- A finger pull for tilting an instrument's display frame.
- It fits flat against the underside of the frame's lower flange, which is 1.5 mm thick and runs 15 mm back from the front face.
- Two M3 × 5 screws come down through the flange, 10 mm behind the front face and 3.5 mm to each side of the middle. There is no room to hold a nut.
- The panel opening around it is 17 mm wide and reaches 4.5 mm below the flange.
- Pull: up to 14 N at the front edge, in any direction.
- Touched daily with bare fingers and wiped with ethanol.
- Needed: 500 a year.

Fingers would wear a coating off the edge, so I use bare brass, laser-cut from 3 mm sheet and tumbled to take off the burrs.

The tab is 24 × 15 mm with 3 mm corners. It stands 9 mm out in front for a fingertip and runs back to the end of the flange. Its width leaves 1 mm each side in the opening, and its thickness leaves 1.5 mm below.

With no room for nuts, the two M3 threads are cut in the tab itself. Its 3 mm gives six turns. The screws end 0.5 mm below the underside, well behind the finger edge.

If someone pulls the front edge straight down, the bending at the screws is 14 × 19 = 266 N mm. The section left beside the holes has a modulus of 9 × 3² / 6 = 13.5 mm³, so the stress is 20 MPa, which is low for brass.

The part in CadQuery (millimetres):

```python
"""Display tab."""

import cadquery as cq

TAB_W = 15
TAB_T = 3
TAB_SCREWS = [(10, y) for y in (-3.5, 3.5)]

result = (
    cq.Workplane("XY")
    .workplane(offset=-TAB_T)
    .center(3, 0)
    .rect(24, TAB_W)
    .extrude(TAB_T)
    .edges("|Z")
    .fillet(3)
    .cut(cq.Workplane("XY").pushPoints(TAB_SCREWS).circle(3 / 2).extrude(-TAB_T))
)
```
